A bomb disposal robot holds bags, pipes and boxes between two parallel metal jaws. Each jaw needs a gripping surface.

The jaw's face is flat, 18.6 mm high. Measured from its pivot it runs from -4 to 48 mm, the tip. With the gripper shut, the two bare faces stand 6 mm apart, and the gripping surfaces should then just meet.

The squeeze is about 220 N. The heaviest object weighs 15 kg and may hang by friction alone. Expect rain, sun, frost and sharp edges; teams will replace the surface when it is cut. Eighty a year are needed, plus spares.

Fifteen kilograms are 147 N. Bare metal at a friction of 0.2 would hold 2 × 0.2 × 220 = 88 N. Rubber at 0.5 holds 220 N, so the surface is rubber.

EPDM stands sun, ozone and frost. At this number no mould pays: the pad is laser-cut from 3 mm sheet, which is just half of the 6 mm gap, and glued on. A worn one is peeled off and replaced.

It measures 51 × 18 mm. That leaves 0.3 mm of metal above and below, so the edge does not overhang and peel. At the tip it ends flush with the jaw, to pick up thin things. Corners of 2 mm radius also resist peeling.

The squeeze spreads to 220 / (51 × 18) = 0.24 MPa, so the plain flat sheet needs no backing or ribs.

The model, in CadQuery:

```python
"""Jaw pad."""

import cadquery as cq

JAW_L = 48
PAD_T = 3

result = (
    cq.Workplane("XY")
    .box(JAW_L + 3, 18, PAD_T, centered=(False, True, False))
    .translate((-3, 0, 0))
    .edges("|Z")
    .fillet(2)
)
```
